Pruning shears have two steel levers with identical tangs, and each needs a rigid handle body that passes a 300 N squeeze into the steel and carries a soft cover, 1.5 mm thick at the sides and 2 mm front and back. From the pivot axis, with the handle toward -Y and outward +X, the tang is 4 mm thick, spans X 11.6 to 19.7 at Y -62 and X 15.9 to 28.7 at Y -113, and ends at Y -131; the covered grip may be up to 22 mm wide and 19 mm thick, and a swinging catch must be able to land on the body's upper inner rim, along a line through (14.5, -37.5), (13, -42.5) and (11, -49). The tool works outdoors down to -10 °C, and 400,000 bodies are needed a year.

Moulding the body straight onto the tang needs no fastener: the steel widens toward its end, so the plastic cannot pull off. PP is cheap and shrugs off water and oil, and an impact grade suits the frost.

The top is a collar at the grip's full size. Below a slanted step the body shrinks by 1.5 mm at each side and 2 mm on each face, which leaves room for the cover and gives it a clean edge to end against. The collar's inner rim follows the catch's landing line.

The mould parts at mid-thickness, and the rim and the step lean 2° each way from there. The walls over the tang's faces reach 4.5 mm at the thickest, and 5 mm of plastic closes the end below the steel. As the tangs are identical, one shape fits both levers.

The part in CadQuery (millimetres):

```python
"""Grip core. The same on both tangs."""

from math import sin, tan
import cadquery as cq

STRIP = 4  # the strip
BOW_END = (27.5, -17.5)
TANG = [(22.5, -37, 10), (23.5, -46.5, 8), (19, -62, 25), (29, -113, 40), (28.5, -131, 5), (17.5, -131, 5), (11.5, -62, 30), (13, -45, 2)]  # widens to lock the grip on
LOBE_END = (9, -45)
GRIP = [(-28, 9.5, 24, 11), (-32.5, 9, 24.5, 11.5), (-37, 8.5, 25, 12), (-41.5, 8, 25.5, 12.5), (-46.5, 7.5, 27, 13), (-51, 7.5, 25.5, 13.5),
        (-56, 7.5, 24, 14), (-62.5, 8, 23.5, 14.5), (-70, 8.5, 24, 15), (-79, 9.5, 25.5, 15.5), (-87, 10.5, 27, 16), (-96.5, 11.5, 29, 16.5),
        (-107, 12.5, 31, 17), (-115, 13, 32, 17), (-122, 12.5, 32, 16.5), (-127, 11, 31.5, 16), (-132, 10.5, 30, 14.5),
        (-135.5, 12, 28, 12.5), (-138, 14, 26, 9.5), (-139.5, 16, 24, 6.5), (-140.5, 19, 21, 2)]
SKIN_SIDE, SKIN_FACE = 1.5, 2
CORE_END = [(-122, 14.5, 30.5, 12.5), (-127, 13.5, 30, 12), (-131, 14.5, 29, 10.5), (-133.5, 16.5, 27.5, 8), (-135, 18.5, 25.5, 5.5), (-136, 20.5, 23.5, 2.5)]
CORE = [(y, inner + SKIN_SIDE, outer - SKIN_SIDE, thick - 2 * SKIN_FACE) for y, inner, outer, thick in GRIP if y > CORE_END[0][0]] + CORE_END
SECTION = [(0, -0.5), (0.25, -0.47), (0.4, -0.38), (0.48, -0.22), (0.5, 0), (0.48, 0.22), (0.4, 0.38), (0.25, 0.47)]  # half a unit section
ABOVE_SEAM = [(4, -53), (30, -42.5), (30, -25), (4, -25)]  # the skin ends at the collar's step
BELOW_MOUTH = [(35, -30), (14.5, -37.5), (13, -42.5), (11, -49), (4, -51.5), (4, -145), (35, -145)]  # cut back to clear the catch, both collars alike
DRAFT = 2


def contour(corners):
    """Lines and tangent arcs through corners x, y, radius."""
    points = [cq.Vector(*corner[:2]) for corner in corners]
    path = cq.Workplane("XY").moveTo(points[0].x, points[0].y)
    for before, corner, after, (_, _, radius) in zip(points, points[1:], points[2:], corners[1:-1]):
        back = (before - corner).normalized()
        ahead = (after - corner).normalized()
        half = back.getAngle(ahead) / 2
        reach = radius / tan(half)
        start = corner + back * reach
        middle = corner + (back + ahead).normalized() * (radius / sin(half) - radius)
        end = corner + ahead * reach
        path = path.lineTo(start.x, start.y).threePointArc((middle.x, middle.y), (end.x, end.y))
    return path.lineTo(points[-1].x, points[-1].y)


def lofted(rows):
    """A smooth body through rounded sections."""
    unit = SECTION + [(-x, -z) for x, z in SECTION]
    wires = []
    for y, inner, outer, thick in rows:
        points = [cq.Vector((inner + outer) / 2 + x * (outer - inner), y, z * thick) for x, z in unit]
        edge = cq.Edge.makeSpline(points, periodic=True, parameters=list(range(len(unit) + 1)))
        face = cq.Face.makeFromWires(cq.Wire.assembleEdges([edge]))
        wires.append(face.outerWire())
    return cq.Workplane(obj=cq.Solid.makeLoft(wires))


def drafted(corners):
    """A prism that leans in both ways from the parting plane."""
    return cq.Workplane("XY").polyline(corners).close().extrude(10, both=True, taper=DRAFT)


def core_body():
    """The collar, at the grip's full size, and the slimmer body that the skin covers."""
    return (
        lofted(GRIP)
        .intersect(drafted(ABOVE_SEAM))
        .union(lofted(CORE))
        .intersect(drafted(BELOW_MOUTH))
    )


# the slot for the tang, open at the mouth
slot = (
    contour([BOW_END, *TANG, LOBE_END])
    .lineTo(LOBE_END[0], BOW_END[1])
    .close()
    .extrude(STRIP / 2, both=True)
)

result = core_body().cut(slot)
```
